Two runners carry a cargo drone when it lands on grass, gravel or tarmac. Design one runner. It must slide forward over rough ground without digging in.

Datum: y = 0 at the middle of the craft, forward positive; the runner's axis is level there.

- Leg clamps: 20.1 mm bores, 26 mm wide, at y = -212 and +212.
- Cross-tube clamp: the same bore, 22 mm wide, at y = 35.
- The runner is pushed in from the front through all three clamps, and through foam sleeves between them.
- Foam also covers it behind the rear clamp and ahead of the front one.
- Landing at 1 m/s: 2.75 kN on each runner, spread by about 540 mm of foam.
- The craft packs into a length of 900 mm.
- 400 a year.

The clamps call for a 20 mm round section, so a bent tube is the natural runner. The wall comes from the landing. The foam spreads 2,750 N over 540 mm, or 5.1 N/mm. Across the 424 mm between legs, taken as a simple span, that gives 115 N m.

- 20 x 2 mm: 247 MPa, above the 240 MPa yield of 6061-T6.
- 20 x 2.5 mm: 213 MPa.

I take 2.5 mm. The margin is small, so a drop test must confirm it.

The tube is straight from y = -335 through all three clamps, which lets it slide in from the front. Ahead of them it turns up by 28° on an 80 mm radius, and the tip rises about 49 mm to ride over grass and stones. It ends near y = 398, well inside the packing length. There are no holes, because the clamps grip by friction.

The part in CadQuery (millimetres):

```python
"""Skid."""

import math

import cadquery as cq

TUBE_D = 20
SKID_WALL = 2.5
SKID_REAR, SKID_KNEE, SKID_TIP_L, SKID_UPTURN, SKID_BEND_R = -335, 305, 105, 28, 80

upturn = math.radians(SKID_UPTURN)
setback = SKID_BEND_R * math.tan(upturn / 2)  # knee to the ends of the bend

path = (
    cq.Workplane("YZ")
    .moveTo(SKID_REAR, 0)
    .lineTo(SKID_KNEE - setback, 0)
    .tangentArcPoint((SKID_BEND_R * math.sin(upturn), SKID_BEND_R * (1 - math.cos(upturn))))
    .lineTo(SKID_KNEE + SKID_TIP_L * math.cos(upturn), SKID_TIP_L * math.sin(upturn))
)
diameter = TUBE_D
wall = SKID_WALL

tube = (
    cq.Workplane("XZ", origin=(0, SKID_REAR, 0))
    .circle(diameter / 2)
    .circle(diameter / 2 - wall)
    .sweep(path)
)

result = tube
```
